When the drone is folded for the road, each side arm must snap into a holder on the body's flank and come out again by a pull of the hand.

Take the middle of the mounting area on the flank as datum, with y straight out and z toward the held arm. The arm is a 30 mm carbon tube. Its axis runs along x, at y = 61 and z = 39, and it arrives from outside along -y. A second folded tube of 30 mm lies parallel at y = 61, z = -6; don't touch it. The flank has M3 clearance holes at x = ±11, z = ±18, with nuts behind.

An arm with its motor and spray gear weighs up to about 1.4 kg. Hold it against about 30 N outward, on rough tracks, for thousands of openings, in sun and spray. Four a drone, 8,000 a year.

Thousands of snaps call for a plastic that bends without tiring, so the clip is of unfilled acetal (POM), in a black, UV-stabilised grade; glass fibre would make the jaws stiff and brittle. It is injection moulded in one piece.

Two jaws, 4 mm thick and 14 mm wide, surround the tube with a bore of 30.2 mm. Their lips narrow the mouth to 27 mm, so each jaw gives way by 1.5 mm, and flared ends lead the tube in. The 30 N to hold is about twice the arm's weight. Acetal keeps about 2600 MPa when wet, so the jaws take about 44 N each to spread by 1.5 mm. With the slope and friction of the lips (about 0.2), the tube comes out at about 30 N; samples must confirm it. In PA6 the same jaws would miss it: dry (3000 MPa), they take about 50 N each to spread, but damp from air and spray (1000 MPa) only about 17 N. Even with the higher friction of damp PA6 (0.3), the tube then slips out at about 15 N, half of what is needed. Plain PA6 also turns brittle in the sun, and so does plain acetal; hence the black, UV-stabilised grade.

A slanting strut carries the jaws 61 mm out and 39 mm to the side, and so passes clear of the second tube. Pockets from both faces leave a 3.2 mm web in it, which keeps the thickness even and avoids sink marks.

The foot is a plate of 34 x 48 mm, about 3 mm thick, with four holes for the M3 screws.

CAD program (FreeCAD, mm):

```python
"""Arm clip, of black, UV-stabilised acetal (POM). Two springy jaws, each with a lip and a lead-in, on a strut; the tube is to come out at about 30 N."""

import math
import FreeCAD as App
import Part
from FreeCAD import Vector

SIDES = (1, -1)
DRAFT, DEEP_DRAFT = 1.0, 0.6  # degrees; the second on the foot
CLEAR = {2.9: 3.2, 3: 3.4, 4: 4.5}
ARM_D = 30
EYE = 18  # from the bolt about which the arm folds, out to the axis of its tube
PIVOT_Y = 173
CLIP_WIDTH, CLIP_RISE, CLIP_PLATE = 14, 39, 3
CLIP_SCREWS = [(x, z) for x in (-11, 11) for z in (-18, 18)]
FLANK = 130


def slope(degrees):
    return math.tan(math.radians(degrees))


def inset(outline, distance):
    """An anticlockwise polygon with each side moved inward by the distance."""
    points = []
    for a, b, c in zip(outline[-1:] + outline[:-1], outline, outline[1:] + outline[:1]):
        l1, l2 = math.dist(a, b), math.dist(b, c)
        n1 = ((a[1] - b[1]) / l1, (b[0] - a[0]) / l1)
        n2 = ((b[1] - c[1]) / l2, (c[0] - b[0]) / l2)
        k = distance / (1 + n1[0] * n2[0] + n1[1] * n2[1])
        points.append((b[0] + k * (n1[0] + n2[0]), b[1] + k * (n1[1] + n2[1])))
    return points


def pad(outline, x, height, draft=0, both=False):
    """Feature: a polygon of (y, z) pairs, extruded along X from the station x."""
    anticlockwise = sum(a[0] * b[1] - a[1] * b[0] for a, b in zip(outline, outline[1:] + outline[:1])) > 0
    if not anticlockwise:
        outline = outline[::-1]
    sections = []
    for step in (-height, 0, height) if both else (0, height):
        points = [Vector(x + step, y, z) for y, z in inset(outline, abs(step) * slope(draft))]
        sections.append(Part.makePolygon(points + points[:1]))
    return Part.makeLoft(sections, True, True)


def between(x0, x1, y0, y1):
    return [(x0, y0), (x1, y0), (x1, y1), (x0, y1)]


def turned(profile, centre):
    """Feature: a profile of (radius, station) pairs, revolved about the X direction through the centre."""
    points = [centre + Vector(station, radius, 0) for radius, station in profile]
    face = Part.Face(Part.makePolygon(points + points[:1]))
    return face.revolve(centre, Vector(1, 0, 0), 360)


CLIP_REACH = PIVOT_Y + EYE - FLANK
CLIP_JAW = 4
CLIP_LIP = 1.5

r, half, tube = ARM_D / 2 + 0.1, CLIP_WIDTH / 2, Vector(0, CLIP_REACH, CLIP_RISE)
lean, throat = half * slope(DRAFT), ARM_D / 2 - CLIP_LIP
lip = [(0, throat), (7.5, throat), (13, r + 2.4), (13, 25), (30, 25)]

clip = pad([(2, -9), (CLIP_REACH - 16, CLIP_RISE - 7.5), (CLIP_REACH - 16, CLIP_RISE + 6), (2, 23)], 0, half, DRAFT, both=True)
clip = clip.fuse(turned([(0, -half), (r + CLIP_JAW - lean, -half), (r + CLIP_JAW, 0), (r + CLIP_JAW - lean, half), (0, half)], tube))
clip = clip.fuse(pad(between(CLIP_REACH, CLIP_REACH + 14, CLIP_RISE - r - CLIP_JAW + 0.1, CLIP_RISE + r + CLIP_JAW - 0.1), 0, half, DRAFT, both=True))
clip = clip.cut(turned([(0, -half), (r + lean, -half), (r, 0), (r + lean, half), (0, half)], tube))
clip = clip.cut(pad([(CLIP_REACH + y, CLIP_RISE + z) for y, z in [*lip, *[(y, -z) for y, z in lip[::-1]]]], 0, half, -DRAFT, both=True))

# a pocket in each side of the strut
rim = turned([(0, -half), (r + CLIP_JAW - 0.4, -half), (r + CLIP_JAW, 0), (r + CLIP_JAW - 0.4, half), (0, half)], tube)
for side in SIDES:
    pocket = pad([(CLIP_PLATE, -4.2), (CLIP_REACH - 16, CLIP_RISE - 3.6), (CLIP_REACH - 16, CLIP_RISE + 2.8), (CLIP_PLATE, 20.2)], side * half, -side * 5.4, 2)
    clip = clip.cut(pocket.cut(rim))

clip = clip.fuse(pad(between(-1, CLIP_PLATE + 0.08, -24, 24), 0, 17, DEEP_DRAFT, both=True))
clip = clip.cut(Part.makeBox(40, 5, 60, Vector(-20, -5, -30)))
for x, z in CLIP_SCREWS:
    clip = clip.cut(Part.makeCylinder(CLEAR[3] / 2, CLIP_PLATE + 1, Vector(x, 0, z), Vector(0, 1, 0)))

result = clip.removeSplitter()
Part.show(result)
```
